- Closes the open end of a row of 6 kV cubicles toward an entrance where people walk. One row needs it on its left, the other on its right.
- The case that it is welded to is 800 deep and 2000 high. Depths are from the front, heights from the floor.
- An insulating shelf, 6 thick, rests in this wall at height 1163.5 on two tabs 80 wide. Their middles are at depths 310 and 510 in a left wall, 140 and 660 in a right wall.
- Bare 6 kV parts stay at least 150 from it.
- An earth lead is welded to its outside at depth 600, height 140.
- Indoors, heated. 80 a year.

The wall is an earthed screen and part of a welded box. Flat DC01 sheet, 2 mm thick, does both jobs. It is laser-cut to 800 x 2000 mm, with no folds, because the case it is welded to stiffens its edges.

The shelf's tabs sit at different depths in a left and a right wall. I cut all four slots in every piece, so one part serves both rows and cannot be mixed up. Each slot is 82 x 7 mm: 2 mm longer and 1 mm higher than the tab, so the shelf drops in after coating.

The tabs are bedded in sealant. The unused pair must be filled with it too, as it would otherwise open toward the entrance; that is the price of a single part.

The sheet is powder coated. The earth lead's place is masked, to leave bare steel.

CAD program (CadQuery, mm):

```python
"""MV end side."""

import cadquery as cq

CASE_T = 2
MV_D = 800
MV_H = 2000
SHIELD_Z = 1163.5
SHIELD_T = 6
TENON_W = 80
TENONS = ((310, 510), (140, 660))

slots = (
    cq.Workplane("YZ")
    .pushPoints([(y, SHIELD_Z + (SHIELD_T + 1) / 2) for pair in TENONS for y in pair])
    .rect(TENON_W + 2, SHIELD_T + 1)
    .extrude(CASE_T, both=True)
)

side = cq.Workplane("XY").box(CASE_T, MV_D, MV_H, centered=(True, False, False)).cut(slots)

result = side
```
